- In a four-pole generator rotor, the sides of the field coils try to bulge at 1,500 rpm. This part braces two neighbouring coils between their poles.
- Two sit in each of the four gaps, centred 55 mm either side of the core's middle. The core is 210 mm long.
- Sizes from the shaft's axis, with the two poles at right angles: each shoe's underside lies 73 mm out and reaches 55 mm either side of its pole's centreline. Each coil's flat side lies 52 mm from that centreline and runs from 54 to 73 mm out.
- Load: a coil side has 0.84 kg of copper, 40 mm from the centreline. It pushes with 0.84 x 157² x 0.040 = 0.83 kN, shared by two braces.
- The stator bore has a radius of 95 mm.
- Cooling air must still flow along the gap. The part must not link the poles magnetically or conduct between coils.
- 3,200 a year.

A steel brace would carry flux from one shoe to the next, so this one is glass-fibre reinforced plastic, which also insulates. The section is constant, so 40 mm lengths are sawn from a pultruded strip.

The section is a strut set at 45 degrees. At each end a 7 mm high face bears on a coil's side, and a 3 mm ledge sits under the shoe's tip. The two coils together push the wedge outward, and the ledges stop it. Each coil gives about 415 N per wedge, which is 415 / (3 x 40) = 3.5 MPa on a ledge.

With the ledge's reaction this makes 415 x 1.41 = 590 N along the strut. It is 7.1 mm thick, so the stress is 590 / (7.1 x 40) = 2.1 MPa.

The strut fills only the outer part of the gap. A triangle with 14 mm legs, about 98 mm2, stays open beneath it for air. The wedge's outermost corners lie 91.4 mm from the axis, 3.6 mm inside the stator bore.

The part in CadQuery (millimetres):

```python
"""Coil wedge. A strut under two pole tips that keeps the coils' sides from bulging; the air passes beneath it."""

import cadquery as cq

POLE_W = 62
SHOE_W = 110
SHOE_UNDER = 73
COIL_T = 21
WEDGE_L = 40
WEDGE_FACE = 7


def wedge_section():
    flank, tip = POLE_W / 2 + COIL_T, SHOE_W / 2
    return [(SHOE_UNDER - WEDGE_FACE, flank), (SHOE_UNDER, flank), (SHOE_UNDER, tip), (tip, SHOE_UNDER), (flank, SHOE_UNDER), (flank, SHOE_UNDER - WEDGE_FACE)]


result = cq.Workplane("YZ").polyline(wedge_section()).close().extrude(WEDGE_L / 2, both=True)
```
